Two joints of a robot arm each have a driven side and a plain side. This part is the fixed pivot on the plain side, and cables pass through it. Depths run inward from the cheek's outer seat. Angles run anticlockwise, seen from outside.

- Cheek: 66 mm bore, 92 mm recess round the seat, six M4 threads on 80 mm, the first at 30°.
- Moving link: its ball bearing, 50 x 65 x 7, lies from 13.5 to 20.5 mm deep. A spring pushes it outward with 100 N.
- Side load on the bearing: 3.2 kN when the drive leans on the joint's end stop, 16 kN once in a runaway.
- Cables need 35 mm clear, with no steel edge against them; a plastic liner may be added.
- At 240° a stop passes inward through the cheek, 23 mm wide, from 35.5 to 45 mm radius.
- At 0° a 6 mm gauge pin must pass at 40 mm radius.
- 2,400 a year.

I turn the hub from C45 and grind the 50 mm journal. Steel grows with heat as the bearing's ring does, so the press fit stays the same.

A 40 mm bore leaves a 5 mm wall under the bearing and room for a 2 mm liner. The 16 kN acts 11 mm beyond the pilot, 176 N m, which is about 16 MPa in the 54/40 mm section, so strength does not set the size. The 54 mm step ends at 13.5 mm deep and is the shoulder that takes the spring's push.

A 66 mm pilot, 6 mm long, centres the hub in the cheek. Journal and pilot are finished in one chucking so that they share an axis. The flange is 90 mm across and 4 mm thick, with six clearance holes.

Two notches open to its rim: 7 mm wide at 0° for the pin, and 23.6 mm wide at 240° for the stop. Both stay outside the pilot.

The model, in build123d:

```python
"""Support hub. z = 0 is the cheek's outer seat and z points outward, so the brief's depths are negative here."""

import math
from collections import namedtuple
from build123d import *

AXIS = (0, 0)
SIDES = {"-Y": Plane.XZ, "+Y": Plane((0, 0, 0), (-1, 0, 0), (0, 1, 0)), "+Z": Plane.XY, "-Z": Plane((0, 0, 0), (-1, 0, 0), (0, 0, -1)),
         "+X": Plane.YZ, "-X": Plane((0, 0, 0), (0, -1, 0), (-1, 0, 0))}


def seen(side, spot):
    return (-spot[0] if side in ("+Y", "-Z", "-X") else spot[0], spot[1])


def seat(side, spot, level):
    """A place on a side, its z pointing outward."""
    return SIDES[side].location * Pos(*seen(side, spot), level)


def polar(at, radius, angle):
    return (at[0] + radius * math.cos(math.radians(angle)), at[1] + radius * math.sin(math.radians(angle)))


def circle_of(at, pcd, count, first=0.5):
    """A bolt circle; its first hole lies so many pitches from the first axis."""
    return [polar(at, pcd / 2, 360 * (k + first) / count) for k in range(count)]


def box(x0, x1, z0, z1):
    return [(x0, z0), (x1, z0), (x1, z1), (x0, z1)]


PLAY, GRIP, LEAD_IN = 0.03, 0.009, 0.5      # off a spigot's diameter; on a bearing journal's; chamfer at each seat
PITCH = {3: 0.5, 4: 0.7, 5: 0.8, 6: 1, 8: 1.25, 16: 1.5}
CLEAR = {3: 3.4, 4: 4.5, 5: 5.5, 6: 6.6, 8: 9}
BEARINGS = {"688": (8, 16, 5), "6901": (12, 24, 6), "6702": (15, 21, 4), "6804": (20, 32, 7), "6810": (50, 65, 7), "RAU5005": (50, 61, 5)}
SUPPORT_REACH, SUPPORT_PILOT, SUPPORT_FLANGE, SUPPORT_BORE, SUPPORT_SCREWS = 13.5, 66, 90, 40, (80, 6, 4)
Stop = namedtuple("Stop", "r angle dog width depth arc thick")      # the hub uses only r, the gauge pin's radius, and angle, the stop's as seen from inside: 180 - 240 degrees
J2_STOP = Stop(40, -60, 18, 9, 12, 12, 12)
DOG_SHANK = box(35.5, 45, -11.5, 11.5)
DOG_CORNER = 3.2
DOG_PLAY = 0.05


def turned(section):
    """A half section of (radius, z), revolved."""
    with BuildPart() as piece:
        with BuildSketch(Plane.XZ):
            Polygon(*section, align=None)
        revolve(axis=Axis.Z)
    return piece.part


def steps(rows, bore=False):
    """One side of a half section, z rising, from rows of (diameter, from, to, chamfer at from, chamfer at to)."""
    points, out = [], 1 if bore else -1
    for d, z0, z1, *edges in rows:
        a, b = edges or (0, 0)
        points += [(d / 2 + out * a, z0)] * (a > 0) + [(d / 2, z0 + a), (d / 2, z1 - b)] + [(d / 2 + out * b, z1)] * (b > 0)
    return points


def section_of(outside, inside=None):
    return steps(outside) + steps(inside or [(0, outside[0][1], outside[-1][2])], True)[::-1]


def prism(side, corners, low, high, radius=0):
    with BuildPart() as block:
        with BuildSketch(SIDES[side].offset(low)) as view:
            Polygon(*[seen(side, c) for c in corners], align=None)
            if radius:
                fillet(view.vertices(), radius)
        extrude(amount=high - low, dir=SIDES[side].z_dir)
    return block.part


class Level(namedtuple("Level", "outline level top radius keep covered", defaults=(0, (), False))):
    """A face or pocket: all that stands over the level inside the outline, but for the islands to keep. covered: no hand meets its edges."""

    def shapes(self, side):
        room = prism(side, self.outline, self.level, self.top + 1, self.radius)
        return [room.cut(*[prism(side, k, self.level - 1, self.top + 2) for k in self.keep]) if self.keep else room]


class Holes(namedtuple("Holes", "spots d top depth kind covered", defaults=("drill", True))):
    """Holes of one size: drill, flat (a counterbore or spot face), ream, pin (reamed to its floor) or tap. The depth is that of the full size. covered: no hand meets their mouths."""

    def pilot(self):
        """Diameter and full depth of the drill."""
        if self.kind == "tap":
            return round(self.d - PITCH[self.d], 1), self.depth + 2 * PITCH[self.d]
        return (round(self.d - 0.2, 1), self.depth + 1) if self.kind == "ream" else (self.d, self.depth)

    def shape(self):
        (d, deep), r = self.pilot(), self.d / 2
        point = 0 if self.kind in ("flat", "pin") else d / 2 * math.tan(math.radians(20))
        return turned([(0, -deep - point), *[(d / 2, -deep), (d / 2, -self.depth)] * (d < self.d), (r, -self.depth), (r, 0.5), (0, 0.5)])

    def shapes(self, side):
        hole = self.shape()
        return [hole.moved(seat(side, spot, self.top)) for spot in self.spots]


def cleared(at, ring, top, depth):
    return Holes(circle_of(at, *ring[:2]), CLEAR[ring[2]], top, depth + 0.5)


def machine(cuts, jig=()):
    """Takes the features of each side, and the holes that are drilled in a jig, from the part being built."""
    tools = [shape for side, features in cuts.items() for feature in features for shape in feature.shapes(side)]
    if tools or jig:
        add(tools + [holes.shape().moved(place) for place, holes in jig], mode=Mode.SUBTRACT)


def turned_by(corners, angle):
    return [polar(polar(AXIS, u, angle), v, angle + 90) for u, v in corners]


def dog_slot(at, angle, floor, top, play=DOG_PLAY, beyond=0):
    (inner, _), _, (outer, half), _ = DOG_SHANK
    corners = turned_by(box(inner - play, outer + play + beyond, -half - play, half + play), angle)
    return Level([(at[0] + u, at[1] + v) for u, v in corners], floor, top, DOG_CORNER)


Round = namedtuple("Round", "outside inside cuts jig", defaults=(None, {}, ()))
SUPPORT_END, SUPPORT_THICK = -SUPPORT_REACH - BEARINGS["6810"][2], 4
SUPPORT_HUB = Round([(BEARINGS["6810"][0] + GRIP, SUPPORT_END, -SUPPORT_REACH, LEAD_IN, 0), (54, -SUPPORT_REACH, -6), (SUPPORT_PILOT - PLAY, -6, 0, LEAD_IN, 0), (SUPPORT_FLANGE, 0, SUPPORT_THICK, 0.3, 0.3)],
                    [(SUPPORT_BORE, SUPPORT_END, SUPPORT_THICK, LEAD_IN, LEAD_IN)],
                    {"+Z": [cleared(AXIS, SUPPORT_SCREWS, SUPPORT_THICK, SUPPORT_THICK), Level(box(J2_STOP.r - 3.5, SUPPORT_FLANGE, -3.5, 3.5), -0.5, SUPPORT_THICK, 3.4),
                            dog_slot(AXIS, 180 - J2_STOP.angle, -0.5, SUPPORT_THICK, 0.3, 6)]})      # notches for the zeroing pin and the stop dog


def point(place, *at):
    return [round(v, 4) for v in (place * Pos(*at or (0, 0, 0))).position]


sizes = SUPPORT_HUB

with BuildPart() as piece:
    with BuildSketch(Plane.XZ):
        Polygon(*section_of(sizes.outside, sizes.inside), align=None)
    revolve(axis=Axis.Z)
    machine(sizes.cuts, sizes.jig)

result = piece.part
```
